A floating brush module hangs on two of these plates, one at each end of a robot's crossbeam. Datum: the module's pivot; x away from the chassis, z up.

Requirements:
- Hold a 10 mm pivot pin at (0, 0) and a 10 mm stop pin at (40, −12.5), both square to the plate and standing out 19 mm.
- Fit the beam's end, 20 mm wide from x −33 to −13 and 40 mm high from z −22 to 18, with M5 threads at x −23, z 8 and −12.
- The module's arm swings up to 7 degrees each way, 0.5 mm off the outer face. A 4 mm locking pin in the arm, at (20, 0), must find a catch here that stops the arm sliding outward.
- Load: 250 N down on the stop pin, 200 N up on the pivot.
- Stay short of x 55. Spray and grit.
- 800 a year, for left and right ends.

The two pins load the plate in opposite directions, so they need firm, square seats more than a strong outline. I take 6.35 mm stainless 304, laser-cut to 83 × 40 mm, and ream both pin holes to 10 H7 for a press fit. The plate stays flat with no countersinks, so turned over it serves the other end of the beam.

Two M5 screws clamp it. They have 0.5 mm of play in their holes, so two 3 mm dowels, at 16.5 mm above and below the beam's middle, fix the angle; their holes are drilled through plate and beam together.

The catch is an upright slot, 13 × 6.5 mm. Its far flank stands 0.3 mm from the locking pin, which keeps the arm hooked on. At 7 degrees the pin moves only 2.4 mm up or down, so it stays on the straight part of that flank.

The model, in build123d:

```python
"""Mount plate. Origin: the brush pivot. Drawn flat: the brief's z is y here, and z runs through the thickness. The plunger's pin runs along the far flank of the slot and keeps the arm hooked on."""

from build123d import *

MOUNT_T = 6.35  # 304 mount plates
CLEAR = {3: 3.4, 4: 4.5, 5: 5.5, 6: 6.6, 8: 9.0}
FRAME_TOP = 110
BEAM_W, BEAM_H = 20, 40  # 20-series profile with 6 mm slots
SLOT_PITCH = 20
BEAM_X = 270
BEAM_Z = FRAME_TOP - BEAM_H / 2
DOWEL_D = 3
DOWEL_Z = 16.5
LATCH_PIN = 4
MOUNT_L = 83
PIVOT_X, PIVOT_Z, KNOB_R, STOP_X, STOP_DROP = 303, 92, 20, 40, 12.5  # knob and stop from the pivot
PIN_D = 10
CATCH_SLOT, CATCH_PLAY = (13, 6.5), 0.3  # in the mount plate, for the arm's plunger

with BuildPart() as part:
    with BuildSketch():
        with Locations((BEAM_X + MOUNT_L / 2 - PIVOT_X, BEAM_Z - PIVOT_Z)):
            RectangleRounded(MOUNT_L, BEAM_H, 3)
        for d, z in ((CLEAR[5], SLOT_PITCH / 2), (DOWEL_D, DOWEL_Z)):
            with Locations(*[(BEAM_X + BEAM_W / 2 - PIVOT_X, BEAM_Z - PIVOT_Z + s * z) for s in (-1, 1)]):
                Circle(d / 2, mode=Mode.SUBTRACT)
        with Locations((0, 0), (STOP_X, -STOP_DROP)):
            Circle(PIN_D / 2, mode=Mode.SUBTRACT)
        with Locations((KNOB_R + CATCH_PLAY + (LATCH_PIN - CATCH_SLOT[1]) / 2, 0)):
            SlotOverall(*CATCH_SLOT, rotation=90, mode=Mode.SUBTRACT)
    extrude(amount=MOUNT_T)

result = part.part
```
